- Ties the legs of a welded robot stand, 1,200 mm high.
- Neighbours: two upright legs, 150 mm square, whose facing sides are 680 mm apart. The rail is welded between them.
- Eight per stand. Four lie directly under the top plate and are welded to it too; four have their middle 125 mm above the floor. One part must serve both levels.
- Load: when the robot brakes hard, one side of the top plate presses on its upper rail with up to 46 kN.
- Indoors, dust and spilt drinks; painted with the stand.
- 3,200 a year.

The rail has to fill a 680 mm gap and carry 46 kN without bending noticeably. I saw it from 150 x 150 x 6 square tube in S235. That is the legs' own width, so the faces are flush and square cuts will do. Where a leg's corners are rounded, the weld has to fill a groove.

If the whole 46 kN came at mid-span, the moment would be 46 x 0.68 / 4 = 7.8 kN m. The tube's section modulus, with its rounded corners, is about 153 cm³, which gives 51 MPa against a yield of 235. The flat top also gives the plate a broad support.

The legs close both ends of the tube. One 6 mm hole in the middle of a side lets the hot air out during welding; turned downwards, it stays clear of the top plate and of spills. Nothing else is machined, so both levels use the same part.

The model, in CadQuery:

```python
"""Stand rail, drawn on end about its middle: z runs along it, and y points down once it is in the stand."""

import cadquery as cq

TUBE = 150
TUBE_WALL = 6
TUBE_CORNER = 12
LEG_AT = 415
RAIL_LENGTH = 2 * LEG_AT - TUBE
VENT = 6  # lets the air out in welding

length = RAIL_LENGTH

bore = (
    cq.Workplane("XY")
    .box(TUBE - 2 * TUBE_WALL, TUBE - 2 * TUBE_WALL, length)
    .edges("|Z")
    .fillet(TUBE_CORNER - TUBE_WALL)
)
vent = cq.Workplane("XZ", origin=(0, TUBE / 2, 0)).circle(VENT / 2).extrude(TUBE_WALL + 2)

tube = (
    cq.Workplane("XY")
    .box(TUBE, TUBE, length)
    .edges("|Z")
    .fillet(TUBE_CORNER)
    .cut(bore)
    .cut(vent)
)

result = tube
```
